Drive wheel for a 9.3 kg robotic lawn mower. Distances run outward from the wheel's inner face.
- The axle lies 105 mm above the ground.
- Torque comes through an aluminium hexagon, 17 mm across flats, that is bonded in and reaches from -9 to 14 mm. Peak torque is 5 N m.
- The motor shaft ends at 14 mm. An M4 screw with a 12 mm washer clamps the wheel against it, the washer at 20 mm.
- A 44 mm cap snaps on. Its six catches close to 24.3 mm across, between 15.4 and 16.1 mm.
- A thin trim with five spokes up to 22 mm wide, 89 mm in outer radius and dished by 8 mm toward the hub, is bonded to the outer face.
- The motor's cover ends at -11 mm.
- Each wheel carries about 40 N on wet, sloping grass.
- 100 a year.

The wheel has to grip wet grass and pass 5 N m from a small hexagon to a large rim. At 100 a year I sinter it in PA12, axle upright, which needs no mould and allows hollows behind the face.

The rim is 28 mm wide with a radius of 101 mm. Two staggered rows of 30 lugs bring it to 105 mm, so one row bites between the lugs of the other. Rim and face are 5 mm thick and open at the back, with five 3 mm ribs behind the dish.

The hexagon's pocket is 17.3 mm across flats, which leaves 0.15 mm for glue on each side. A 32 mm boss keeps about 6 mm of nylon outside its corners over most of its length. A 6 mm web closes the pocket, and the screw clamps this web against the shaft's end.

The five spokes are at least 23 mm wide and fall 8 mm toward the hub, as a seat for the trim. A 0.9 mm bead on the hub holds the cap; its back slopes, so that the cap can be prised off.

The part in CadQuery (millimetres):

```python
"""Wheel."""

import math

import cadquery as cq

BOND = 0.15
AXLE_Z = 105
WHEEL_W = 28
RIM_R = 101
LUGS = 30
SPOKES, SPOKE_TIP, SPOKE_W, SPOKE_SINK, DISH_Z, DISH_BLEND, WHEEL_T = 5, 31, 23, 8, 11, 2, 5
TRIM_R = 89
TRIM_BAND = 4
HUB_R = 12
HUB_Z = (-9, 20)
HUB_SEAT = 14
HUB_BEAD = 0.9
HUB_FLATS, HUB_BOSS = 17, 32  # across the flats of the aluminium hexagon; diameter of the boss round it
CLEAR = {2.2: 2.6, 2.5: 2.9, 2.9: 3.4, 3: 3.4, 3.5: 4, 4: 4.5, 4.2: 4.8, 5: 5.5}


def post(d, z):
    """Feature: an upright round from z[0] to z[1]."""
    return cq.Workplane("XY", origin=(0, 0, z[0])).circle(d / 2).extrude(z[1] - z[0])


def lead_in(point, way, d, size=0.6):
    """Feature: the chamfer at a hole's mouth."""
    return cq.Workplane(obj=cq.Solid.makeCone(d / 2 + size, d / 2 - size, 2 * size, cq.Vector(*point), cq.Vector(*way)))


def turned(*profile):
    """A solid of revolution about z through (radius, z) corners."""
    return cq.Workplane("XZ").polyline(profile).close().revolve(360, (0, 0, 0), (0, 1, 0))


SPOKE_ANGLES = [360 * k / SPOKES for k in range(SPOKES)]


def spoke_cone(low, high):
    """What lies over the dished face of the spokes."""
    slope = SPOKE_SINK / (TRIM_R - SPOKE_TIP)
    rim = WHEEL_W + slope
    return turned(
        (0, rim - slope * (TRIM_R + 1) + low),
        (TRIM_R + 1, rim + low),
        (TRIM_R + 1, rim + high),
        (0, rim - slope * (TRIM_R + 1) + high),
    )


def dished(wall):
    """The pockets between the spokes, grown by `wall`."""
    floor = DISH_Z - wall
    pockets = cq.Workplane(
        obj=cq.Solid.makeCone(TRIM_R - 12 + wall, TRIM_R - TRIM_BAND + wall, WHEEL_W - floor, cq.Vector(0, 0, floor))
    )
    tip, width = SPOKE_TIP + wall, SPOKE_W - 2 * wall
    spoke = (
        cq.Workplane("XY", origin=(0, 0, floor))
        .pushPoints([((tip - 4 + 120) / 2, 0)])
        .slot2D(120 - (tip - 4), width + 2 * 4)
        .workplane(offset=WHEEL_W - floor)
        .pushPoints([((tip + 120) / 2, 0)])
        .slot2D(120 - tip, width)
        .loft()
    )
    for angle in SPOKE_ANGLES:
        pockets = pockets.cut(spoke.rotate((0, 0, 0), (0, 0, 1), angle))
    if not wall:
        pockets = pockets.faces("<Z").edges().fillet(DISH_BLEND)
    return pockets.union(spoke_cone(-wall, WHEEL_W))


room = cq.Workplane("XY").circle(RIM_R - WHEEL_T).extrude(WHEEL_W - WHEEL_T).cut(dished(WHEEL_T))

wheel = (
    cq.Workplane("XY")
    .circle(RIM_R)
    .extrude(WHEEL_W)
    .faces(">Z")
    .edges()
    .fillet(3)
    .cut(dished(0))
    .cut(room)
)

for row, z in enumerate((0, 13)):  # two staggered rows of lugs
    lugs = (
        cq.Sketch()
        .parray(RIM_R + 2, row * 180 / LUGS, 360, LUGS)
        .trapezoid(12, 6, 72, angle=-90)
        .reset()
        .circle(AXLE_Z, mode="i")
    )
    wheel = wheel.union(cq.Workplane("XY", origin=(0, 0, z)).placeSketch(lugs).extrude(12))

wheel = wheel.union(post(2 * HUB_R, HUB_Z)).union(post(HUB_BOSS, (HUB_Z[0], DISH_Z - 1)))

# ribs behind the dish
ribs = (
    cq.Workplane("XY", origin=(0, 0, 2))
    .polarArray((RIM_R + HUB_R - 4) / 2, 180 / SPOKES, 360, SPOKES)
    .rect(RIM_R - HUB_R, 3)
    .extrude(DISH_Z - 3)
)
wheel = wheel.union(ribs)

# bead on which the cap snaps; its back slopes, so that the cap can be prised off
bead = turned(
    (HUB_R - 1, HUB_Z[1] - 4 - HUB_BEAD),
    (HUB_R + HUB_BEAD, HUB_Z[1] - 3),
    (HUB_R + HUB_BEAD, HUB_Z[1] - 2.4),
    (HUB_R - 1, HUB_Z[1]),
)
wheel = wheel.union(bead)

hex_r = (HUB_FLATS / 2 + BOND) / math.cos(math.radians(30))
hex_corners = [
    (hex_r * math.cos(math.radians(angle)), hex_r * math.sin(math.radians(angle))) for angle in range(30, 390, 60)
]
hexagon = (
    cq.Workplane("XY", origin=(0, 0, HUB_Z[0]))
    .polyline(hex_corners)
    .close()
    .extrude(HUB_SEAT - HUB_Z[0])
)
wheel = (
    wheel.cut(hexagon)
    .cut(lead_in((0, 0, HUB_Z[0]), (0, 0, 1), HUB_FLATS + 2, 1.5))
    .cut(post(CLEAR[4], (HUB_SEAT, HUB_SEAT + 10)))
)

result = wheel
```
